A prosthetic arm is held to the upper arm by a rigid half shell behind it and a strap over the biceps; this piece lies between shell and skin. Measured from the middle of the shell's back, the inside is a 10 mm flat that runs into an arc of 39 mm radius on each side, over a length of 70 mm. Some 75° round each arc the wall passes into a thicker cheek, whose inner face stands 43 mm from the middle. The upper arm is up to 82 mm wide, sweats, and hangs about 10 N of arm and load on the shell. Both end rims of the shell are bare plastic. Thirty are needed a year.

Skin contact and sweat call for medical foam, and a plain strip can be laser-cut from sheet without tooling. Carried on past the cheeks, the shell's arcs would be 10 + 2 x 39 = 88 mm apart, and the arm is 82 mm wide, so 3 mm foam fills the difference.

The strip follows the 10 mm flat and 75° of each arc, and ends where the cheeks begin. Beyond that, an arm 41 mm to the side stays clear of cheeks at 43 mm, so no foam is needed there. Along the arm it is 72 mm long, 1 mm proud of each rim, so that the skin meets foam and not a plastic edge.

Laid flat it is 10 + 2 x 49 = 108 mm by 72 mm. It is rolled warm over a form, so that it does not pull away from the shell once glued.

The model, in OpenSCAD:

```openscad
// Cuff liner. It stands proud of both rims, so that the skin meets foam.
//
// The origin lies in the elbow's axis, midway between the cheeks: X runs toward the shoulder, Y toward the biceps, Z to the side.
// The inner face of the shell's back is at Y = -39, and the shell runs from X = 32 to 102.

$fn = 180;

LINER_T = 3;
LUG_END = 32;
CUFF_W = 96;
CUFF_BACK = -43;
CUFF_R = 43;
CUFF_WALL = 4;
CUFF_X = [LUG_END, 102];
CUFF_Z = CUFF_W / 2;
CUFF_LINER_X = [CUFF_X[0] - 1, CUFF_X[1] + 1];
CUFF_LINER_WRAP = 75;

x0 = CUFF_LINER_X[0];
x1 = CUFF_LINER_X[1];
r = CUFF_R - CUFF_WALL - LINER_T / 2;
y = CUFF_BACK + CUFF_R;
z = CUFF_Z - CUFF_R;

// The plane across the arm at x; its own x and y are the arm's Y and Z.
module across(x) {
    translate([x, 0, 0]) rotate([90, 0, 90]) children();
}

// Two arcs of radius r, joined by the straight back.
function wrap(r, n = ceil($fn * CUFF_LINER_WRAP / 360)) = [
    for (side = [-1, 1], i = [0 : n])
        let (a = CUFF_LINER_WRAP * (i / n + (side - 1) / 2))
        [y - r * cos(a), side * z + r * sin(a)]
];

function reversed(points) = [for (i = [len(points) - 1 : -1 : 0]) points[i]];

module liner() {
    across(x0)
        linear_extrude(height = x1 - x0)
            polygon(concat(wrap(r + LINER_T / 2), reversed(wrap(r - LINER_T / 2))));
}

liner();
```
